- Joins a wheelchair's anti-tip roller arm to the back of its gearbox. Two per chair, 20 a year.
- Datum: the wheel axle; x forward, z up. The gearbox's flat inboard face is the mounting plane.
- Two M8 threads in that face: (−116, −28) and (−67, −80).
- A round boss, 92 mm across, stands out of the face at (−54, −20).
- A screw head, 8.5 mm across, stands out at (−93, −57).
- On the gearbox side of the plate, a 22 mm deep channel arm runs up at 49° from the roller at (−234, −131) to (−179, −68). A 22 mm foot tube runs from (−197, −43) to (−138, −24).
- The assembly must go on from behind with the motor in place.
- Load: 650 N upward at the roller. Floor dirt and damp.

The roller's force acts 142 mm behind the middle of the two bolts, which are 71 mm apart. That makes 1.3 kN at each bolt, and at most 1.6 kN with the direct share, or 50 MPa on the walls of the holes in 4 mm plate. Mild steel is enough, and it welds readily to the arm and foot tube. The part is flat, so it is laser-cut and deburred, then zinc-plated after welding.

The outline reaches back to x −200, which gives the arm 27 mm of overlap on its centre line. Its welds run 25 mm along the lower edge, 14 mm along the upper edge and 22 mm across the end. A 48 mm radius clears the boss by 2 mm and leaves 14 mm from its edge to each bolt's centre.

The screw head lies right between the bolts. A closed hole there would stop the plate sliding on from behind, so I cut an 11 mm slot that runs forward into the boss's arc. The bolt holes are 9 mm.

CAD program (build123d, mm):

```python
"""Tip plate, drawn flat: the origin is the wheel axle, x points forward, and y points up (the brief's z)."""

from math import acos, atan2, cos, degrees, dist, radians, sin, tan
from build123d import *

ORIGIN = (0, 0)


def polar(length, angle, start=ORIGIN):
    return (start[0] + length * cos(radians(angle)), start[1] + length * sin(radians(angle)))


def bearing_to(a, b):
    return degrees(atan2(b[1] - a[1], b[0] - a[0]))


CLEAR = {3: 3.4, 4: 4.5, 5: 5.5, 6: 6.6, 8: 9, 10: 10.5}
FIRST_MODULE, FIRST_PINION, FIRST_TEETH = 1, 12, 100
FINAL_MODULE, FINAL_PINION, FINAL_TEETH = 1.5, 14, 82
FIRST_SPAN = FIRST_MODULE * (FIRST_PINION + FIRST_TEETH) / 2
FINAL_SPAN = FINAL_MODULE * (FINAL_PINION + FINAL_TEETH) / 2
MOTOR_SPAN, MOTOR_BEARING = 58, 200
MOTOR = polar(MOTOR_SPAN, MOTOR_BEARING)
COUNTER = polar(FINAL_SPAN, MOTOR_BEARING - degrees(acos((MOTOR_SPAN**2 + FINAL_SPAN**2 - FIRST_SPAN**2) / (2 * MOTOR_SPAN * FINAL_SPAN))))
CASE_SCREWS = [polar(74, 44), polar(74, -22), polar(74, -88), polar(63, 100, COUNTER), polar(63, 172, COUNTER), polar(53, 224, MOTOR)]
TIP_EARS = [polar(62, angle, MOTOR) for angle in (188, 258)]
HOUSING_D = 92
TIP_PLATE_T = 4


def outline(points, plane=Plane.XY):
    """A closed sketch through corners (x, y); a third number rounds the corner, or chamfers it if negative."""
    cuts = []
    for before, corner, after in zip(points[-1:] + points[:-1], points, points[1:] + points[:1]):
        at, size = Vector(corner[:2]), corner[2] if len(corner) > 2 else 0
        a, b = (Vector(before[:2]) - at).normalized(), (Vector(after[:2]) - at).normalized()
        half = acos(max(-1, min(1, a.dot(b)))) / 2
        back = size / tan(half) if size > 0 else -size
        cuts.append((at + a * back, at + (a + b).normalized() * (size / sin(half) - size) if size > 0 else None, at + b * back))
    with BuildSketch(plane) as sketch:
        with BuildLine():
            for (start, middle, end), following in zip(cuts, cuts[1:] + cuts[:1]):
                if middle is not None:
                    ThreePointArc(start, middle, end)
                elif (end - start).length > 1e-6:
                    Line(start, end)
                if (following[0] - end).length > 1e-6:
                    Line(end, following[0])
        make_face()
    return sketch.sketch


def slot(a, b, width, mode=Mode.ADD):
    with Locations(((a[0] + b[0]) / 2, (a[1] + b[1]) / 2)):
        SlotCenterToCenter(dist(a, b), width, rotation=bearing_to(a, b), mode=mode)


def pierce(spots, d, plane=Plane.XY):
    """Holes right through, square to the plane."""
    with Locations(*[plane.location * Pos(*spot) for spot in spots]):
        Cylinder(d / 2, 1000, mode=Mode.SUBTRACT)


with BuildPart() as piece:
    with BuildSketch():
        add(outline([(-200, -36, 5), (-197, -92, 8), (-56, -94, 8), (-52, -40), (-100, -12), (-128, -12, 8)]))
        with Locations(MOTOR):
            Circle(HOUSING_D / 2 + 2, mode=Mode.SUBTRACT)
        slot(CASE_SCREWS[-1], polar(20, 0, CASE_SCREWS[-1]), 11, Mode.SUBTRACT)  # clears a screw's head
    extrude(amount=TIP_PLATE_T)
    pierce(TIP_EARS, CLEAR[8])

result = piece.part
```
